- Closes the opening in the underside of a robot's base, through which its motor and belt are fitted.
- All positions from the base's turning axis, x forward, in mm. The joint face is milled into the underside along lines and arcs round R90 at (0, 0) and R13 at (-126.5, ±44). The rear feet stand along its edge, and the plate must clear them. The opening lies 12.5 mm inside that edge.
- Eleven M4 threads: six on an 83 mm radius at ±24°, ±72° and ±120°, then (-86, ±62), (-131, ±48) and (-132.5, 0).
- A foam gasket with steel spacers holds the plate 1 mm off the joint face.
- The pedestal lies 8 mm below the joint face; plate and screw heads must clear it.
- IP67: 1 m of water, 10 kPa. The wiring rests on the plate.
- 4,000 a year, taken off for service.

Everything here is flat, so the plate is a laser-cut blank in 5052-H32, tumbled and painted. Its outline stays 1 mm inside the joint face's edge, clear of the rear feet, and its eleven 4.5 mm holes follow the base.

The thickness is the real choice. Between gasket and pedestal there are 7 mm. A 4 mm plate with M4 button heads of 2.2 mm takes 6.2 mm and leaves 0.8 mm free, so the heads need no countersinks.

The plate should also stay flat under the wiring that rests on it. Taken as a disc held at the 83 mm screw radius, 4 mm of aluminium bows about 0.07 mm under 10 kPa. At 2 mm it would bow eight times as much, about 0.6 mm.

CAD program (CadQuery, mm):

```python
"""Floor plate."""

import math
import cadquery as cq

CLEARANCE = {3: 3.4, 4: 4.5, 5: 5.5, 6: 6.6, 8: 9, 10: 11}


def polar(radius, angle, u=0, v=0):
    return u + radius * math.cos(math.radians(angle)), v + radius * math.sin(math.radians(angle))


FLOOR_OUTLINE = [(0, 0, 89), (-126.5, 44, 12), (-126.5, -44, 12)]
FLOOR_SCREWS = [polar(83, a) for a in (-120, -72, -24, 24, 72, 120)] + [(-86, -62), (-86, 62), (-131, -48), (-131, 48), (-132.5, 0)]


def tangents(corners):
    """For each corner circle (u, v, r): its centre, its radius and the angles at which an outline comes and goes."""
    normals = [
        math.degrees(math.atan2(vb - va, ub - ua) - math.acos((ra - rb) / math.hypot(ub - ua, vb - va)))
        for (ua, va, ra), (ub, vb, rb) in zip(corners, corners[1:] + corners[:1])
    ]
    return [(u, v, r, normals[k - 1], normals[k]) for k, (u, v, r) in enumerate(corners)]


def outline(corners):
    """A closed wire of lines and arcs round the circles (u, v, r), anticlockwise."""
    arcs = []
    for u, v, r, come, go in tangents(corners):
        turn = (go - come) % 360
        arcs.append([polar(r, a, u, v) for a in (come, come + turn / 2, go)])
    start, middle, end = arcs[0]
    wire = cq.Workplane("XY").moveTo(*start).threePointArc(middle, end)
    for start, middle, end in arcs[1:]:
        wire = wire.lineTo(*start).threePointArc(middle, end)
    return wire.close()


FLOOR_THICK = 4
corners = FLOOR_OUTLINE
thickness = FLOOR_THICK
holes = FLOOR_SCREWS
d = CLEARANCE[4]

plate = outline(corners).pushPoints(holes).circle(d / 2).extrude(thickness)

result = plate
```
